- Carries the upright shaft on which a robot's curved door turns, 90° each way, many times a day.
- Stands on a 6 mm aluminium plate with a 32 mm hole and four M4 threads on a 47 mm circle. Heights below are from the plate's upper face.
- Takes two bought sealed ball bearings, 10 × 26 × 8 mm, static rating about 2 kN.
- The shaft's flange turns above it, underside at 29 mm.
- Loads: a belt pulls 66 N sideways at 55 mm; a hand leaning on the door, 200 mm out, brings 50 N down, or 10 N m.
- The door's lower edge runs in a groove far below, so the shaft must stand square.
- Indoors, no maintenance. 1,500 a year.

Under the shaft's flange there are 29 mm, and I use 28. The bearings sit near its two ends, from 4 to 12 mm and from 20 to 28 mm, 16 mm between centres.

The lean of 10 N m makes 10 / 0.016 = 625 N on each. The belt adds 66 × 47 / 16 = 194 N on the upper one. Together that is some 820 N, under half the static rating.

The housing is turned from aluminium bar. Both seats and the pilot are cut in one chucking, so they share an axis. The seats are 25.99 mm for a light press fit, and a 22 mm waist between them gives each outer ring its shoulder.

The pilot, 31.8 mm and 3 mm long, centres the housing in the plate. A flange 58 mm across and 6 mm thick keeps the shaft square. The body is 36 mm across, which leaves 5 mm of wall and room for the screw heads.

The part in build123d (millimetres):

```python
"""Bearing housing."""

import math
from functools import cache
from build123d import *

HOUSING_D, HOUSING_H, HOUSING_FLANGE, HOUSING_PCD = 36, 28, 58, 47
HOUSING_PILOT = 31.8
HOUSING_PILOT_L = 3
BEARING_W = 8
BEARING_SEAT = 25.99
BEARING_Z = (4, 20)  # above the top plate


def level(z):
    return Plane.XY.offset(z)


def turned(profile):
    """A solid about z from a row of (radius, z)."""
    with BuildPart() as body:
        with BuildSketch(Plane.XZ):
            Polygon(*profile, align=None)
        revolve(axis=Axis.Z)
    return body.part


def square(pitch, x=0, y=0):
    return [(x + u * pitch / 2, y + v * pitch / 2) for u in (-1, 1) for v in (-1, 1)]


HOUSING_SCREWS = square(HOUSING_PCD / math.sqrt(2))


def drilled(blank, holes=(), taps=()):
    """A piece less upright holes, (diameter, places), and tapped holes."""
    with BuildPart() as piece:
        add(blank)
        with BuildSketch(level(-100)):
            for d, places in [*holes, *((d, places) for _, d, places in taps)]:
                with Locations(*places):
                    Circle(d / 2)
        extrude(amount=1100, mode=Mode.SUBTRACT)
    return piece.part


HOUSING_FLANGE_T, HOUSING_WAIST = 6, 22


@cache
def make_bearing_housing():
    seat, waist, body, flange = BEARING_SEAT / 2, HOUSING_WAIST / 2, HOUSING_D / 2, HOUSING_FLANGE / 2
    low, high, pilot = BEARING_Z[0] + BEARING_W, BEARING_Z[1], HOUSING_PILOT / 2
    with BuildPart() as housing:
        add(turned([(seat, -HOUSING_PILOT_L), (pilot, -HOUSING_PILOT_L), (pilot, 0), (flange, 0), (flange, HOUSING_FLANGE_T), (body, HOUSING_FLANGE_T), (body, HOUSING_H), (seat, HOUSING_H), (seat, high), (waist, high), (waist, low), (seat, low)]))
        rims = housing.edges().filter_by(GeomType.CIRCLE).group_by(Axis.Z)
        chamfer(rims[0] + rims[-1], 0.5)
    return drilled(housing.part, [(4.5, HOUSING_SCREWS)])


result = make_bearing_housing()
```
